- A guide that holds down the loose tail of a ratchet strap on the instep of an exoskeleton's foot, so that it can't catch on brush.
- Datum: the guide's centre, on the upper face of the plastic band below it.
- The strap is 21 mm wide and 2.5 mm thick. Its underside runs 1 mm above the band, and it must slide through freely when the boot is tightened.
- Four M4 screws in sleeves of 5.4 mm diameter hold the guide: ±7.5 mm along the strap, ±22.5 mm across it.
- Loads are light: a snag or a kick.
- Mud and frost, down to -30 °C.
- Two on each product, 400 a year.

A low bridge does the job. The strap's top lies 3.5 mm above the band, so the underside of the bridge stands at 4 mm and leaves 0.5 mm. Its flat middle is 22 mm wide, for a strap of 21 mm.

Polypropylene sheet of 1.5 mm is slippery, cheap and tough enough for a kick. It is laser-cut and shaped over a form; 400 a year don't call for a mould. Two bends of 45° at each side bring the sheet down to the band. A sloping flank lets brush slide over, where an upright one would catch.

Each screw has its own round ear, 13 mm wide, with a 5.6 mm hole. The ears of a pair are 2 mm apart, so each can settle on the slightly springy band by itself.

Plain polypropylene turns brittle at about 0 °C, so the sheet has to be an impact copolymer, which stays tough further down. A kick at -30 °C has to be tested; the keeper comes off with four screws if it breaks.

The model, in FreeCAD:

```python
"""Strap keeper. x runs along the strap, and z = 0 is the underside of the bridge, 4 mm above the band."""

import math
import FreeCAD as App
import Part
from FreeCAD import Vector

T_NUT_HOLE = 5.6
INSTEP_BAND = 2
LADDER = 2.5
LADDER_W = 21
RATCHET_BASE = 1
KEEPER, KEEPER_EAR, KEEPER_SCREWS = 1.5, 13, (15, 45)

LADDER_LIFT = INSTEP_BAND + RATCHET_BASE
KEEPER_RISE = LADDER_LIFT + LADDER + 0.5 - INSTEP_BAND
KEEPER_JOG = 45


def bend(centre, radius, start, end):
    """An arc about the x direction, with its angles in degrees from +y toward +z."""
    points = []
    for angle in (start, (start + end) / 2, end):
        a = math.radians(angle)
        points.append(centre + Vector(0, radius * math.cos(a), radius * math.sin(a)))
    return points


def strap_keeper():
    """A bridge over the ladder strap's tail."""
    jog = math.radians(KEEPER_JOG)
    width = KEEPER_SCREWS[0] + KEEPER_EAR
    flat = LADDER_W / 2 + 0.5
    slope = (KEEPER_RISE - 3 * KEEPER * (1 - math.cos(jog))) / math.sin(jog)
    end = flat + 3 * KEEPER * math.sin(jog) + slope * math.cos(jog)
    edge = end + 1
    x = -width / 2

    # half of the bridge, from its middle to the root of the ears
    upper = Vector(x, flat, -KEEPER)
    lower = Vector(x, end, 2 * KEEPER - KEEPER_RISE)
    under_1 = bend(upper, KEEPER, 90, 90 - KEEPER_JOG)
    under_2 = bend(lower, 2 * KEEPER, 270 - KEEPER_JOG, 270)
    over_2 = bend(lower, KEEPER, 270, 270 - KEEPER_JOG)
    over_1 = bend(upper, 2 * KEEPER, 90 - KEEPER_JOG, 90)
    foot = Vector(x, edge, -KEEPER_RISE)
    foot_top = Vector(x, edge, KEEPER - KEEPER_RISE)
    middle = Vector(x, 0, 0)
    middle_top = Vector(x, 0, KEEPER)
    profile = Part.Wire([
        Part.LineSegment(middle, under_1[0]).toShape(),
        Part.Arc(*under_1).toShape(),
        Part.LineSegment(under_1[2], under_2[0]).toShape(),
        Part.Arc(*under_2).toShape(),
        Part.LineSegment(under_2[2], foot).toShape(),
        Part.LineSegment(foot, foot_top).toShape(),
        Part.LineSegment(foot_top, over_2[0]).toShape(),
        Part.Arc(*over_2).toShape(),
        Part.LineSegment(over_2[2], over_1[0]).toShape(),
        Part.Arc(*over_1).toShape(),
        Part.LineSegment(over_1[2], middle_top).toShape(),
        Part.LineSegment(middle_top, middle).toShape(),
    ])
    half = Part.Face(profile).extrude(Vector(width, 0, 0))

    # an ear for each screw
    screw = KEEPER_SCREWS[1] / 2
    r = KEEPER_EAR / 2
    ears = []
    for x in (-KEEPER_SCREWS[0] / 2, KEEPER_SCREWS[0] / 2):
        a = Vector(x - r, edge, -KEEPER_RISE)
        b = Vector(x + r, edge, -KEEPER_RISE)
        c = Vector(x + r, screw, -KEEPER_RISE)
        d = Vector(x - r, screw, -KEEPER_RISE)
        outline = Part.Wire([
            Part.LineSegment(a, b).toShape(),
            Part.LineSegment(b, c).toShape(),
            Part.Arc(c, Vector(x, screw + r, -KEEPER_RISE), d).toShape(),
            Part.LineSegment(d, a).toShape(),
        ])
        ear = Part.Face(outline).extrude(Vector(0, 0, KEEPER))
        hole = Part.makeCylinder(T_NUT_HOLE / 2, KEEPER + 2, Vector(x, screw, -KEEPER_RISE - 1))
        ears.append(ear.cut(hole))
    half = half.multiFuse(ears)

    return half.fuse(half.mirror(Vector(0, 0, 0), Vector(0, 1, 0))).removeSplitter()


result = strap_keeper()
Part.show(result)
```
